Design the tube section of a dry instrument case for 1000 m of sea water, 10.1 MPa from outside. Three sections in line make one case; we need six a year. Our lathe takes 300 mm.

Measure z from either joint face; the faces are 280 mm apart. At each end a spigot enters: 226.8 mm in diameter for 18 mm, then 215.92 mm to z 48. It carries two O-rings of 5.3 mm cord in grooves 207.4 mm in diameter, the first starting at z 26. Six M5 threads sit in it at z 9, every 60°. Their stainless screws also connect the section to the zinc anodes on the case's ends.

Rubber-lined straps grip the outside at 240 mm diameter. At z 140, in line with one of the threads at each end, an 8 mm locating pin reaches 4 mm into the surface. Equipment of 199 mm diameter slides through.

The joints get opened for service, and O-rings stick.

At 280 mm the section fits our lathe, so I turn it from seamless 6061-T6 tube with a 210 mm bore and anodise it, all but the countersinks: they are masked, so that bare metal there connects it through the screws to the anodes.

The seal bore is 216 mm, which squeezes the O-rings by 19%. A 15° lead-in keeps its edge from cutting them. I carry this bore on to z 116 from each end. The wall is then 12 mm, with 106 MPa of hoop stress at 10.1 MPa, and the extra boring saves 0.7 kg.

In the middle the tube's own bore stays as a rib 32 mm long. The pin's hole, 8.2 mm wide and 4.5 mm deep, lies over it and leaves 8 mm of metal under the drill's point.

Outboard of the O-rings the bore steps to 227 mm for the spigot's shoulder. Countersunk holes there take the six M5 screws. Two notches in each end face, 16 mm wide and 4 mm deep, let a lever part a stuck joint.

CAD program (build123d, mm):

```python
"""Case section."""

import math
from build123d import *

CASE_D = 240
SECTION_L = 280
CASE_BORE, BORED_L, RIB_RAMP = 210, 116, 8  # the tube's own bore stays as a rib in the middle
PRY_W, PRY_DEPTH, PRY_ANGLES = 16, 4, (0, 180)  # two notches at each joint, to lever it open
DOWEL_D = 8
DOWEL_PLAY = 0.2
DOWEL_DEPTH = 4.5
SEAL_BORE = 216
STEP_BORE = 227
STEP_L = 18
CASE_SCREW_AT = 9
CASE_SCREW_ANGLES = range(30, 360, 60)
CLEAR = {3: 3.4, 4: 4.5, 5: 5.5, 6: 6.6, 8: 9, 16: 16.5, 25: 25.5}
SUNK = 0.2  # countersunk heads lie so far under the face
UP, DOWN = (Align.CENTER, Align.CENTER, Align.MIN), (Align.CENTER, Align.CENTER, Align.MAX)


def polar(r, angle):
    return (r * math.cos(math.radians(angle)), r * math.sin(math.radians(angle)))


def facing(point, way):
    """A place whose z points that way."""
    return Location(Plane(point, z_dir=way))


def radial(r, z, angles):
    """Places round the z axis, facing outward."""
    return [facing((*polar(r, a), z), (*polar(1, a), 0)) for a in angles]


def hole(d, depth):
    Cylinder(d / 2, depth, align=DOWN, mode=Mode.SUBTRACT)


def drilled_hole(d, depth):
    """Blind, ending in the drill's point."""
    hole(d, depth)
    with Locations((0, 0, -depth)):
        Cone(0, d / 2, 0.3 * d, align=DOWN, mode=Mode.SUBTRACT)


def sink_d(d):
    return 2.24 * d + 2 * SUNK


def sunk_hole(d, depth, above=0):
    """For an ISO 10642 screw; the cone runs on above its seat only if a height above is given."""
    cone = (sink_d(d) - CLEAR[d]) / 2
    hole(CLEAR[d], depth)
    with Locations((0, 0, -cone)):
        Cone(CLEAR[d] / 2, sink_d(d) / 2 + above, cone + above, align=UP, mode=Mode.SUBTRACT)


def contour(points):
    """A closed outline; a third number is the radius of the arc that leads to that point."""
    with BuildSketch() as outline:
        with BuildLine():
            for a, b in zip(points, [*points[1:], points[0]]):
                RadiusArc(a[:2], b[:2], b[2]) if len(b) > 2 else Line(a[:2], b[:2])
        make_face()
    return outline.sketch


def half_section(points):
    """The section (r, z) of a turned piece."""
    return Plane.XZ * contour(points)


def flipped(points, z=0):
    """The same profile at the other end of a piece."""
    return [(r, z - h) for r, h in reversed(points)]


CASE_R, LEAD_IN = CASE_D / 2, 1.5 / math.tan(math.radians(15))
SECTION_BORE = [(STEP_BORE / 2 + 0.5, 0), (STEP_BORE / 2, 0.5), (STEP_BORE / 2, STEP_L + 0.5), (SEAL_BORE / 2 + 1.5, STEP_L + 0.5), (SEAL_BORE / 2, STEP_L + 0.5 + LEAD_IN),
                (SEAL_BORE / 2, BORED_L), (CASE_BORE / 2, BORED_L + RIB_RAMP)]
DOWEL_SEAT = facing((0, CASE_R, SECTION_L / 2), (0, 1, 0))

with BuildPart() as section:
    revolve(half_section([*SECTION_BORE, *flipped(SECTION_BORE, SECTION_L), (CASE_R, SECTION_L), (CASE_R, 0)]))
    with Locations([seat for z in (CASE_SCREW_AT, SECTION_L - CASE_SCREW_AT) for seat in radial(CASE_R, z, CASE_SCREW_ANGLES)]):
        sunk_hole(5, 11)
    with Locations([(*polar(CASE_R, a), z) for z in (0, SECTION_L) for a in PRY_ANGLES]):
        Box(CASE_D - SEAL_BORE, PRY_W, 2 * PRY_DEPTH, mode=Mode.SUBTRACT)
    with Locations(DOWEL_SEAT):
        drilled_hole(DOWEL_D + DOWEL_PLAY, DOWEL_DEPTH)

result = section.part
```
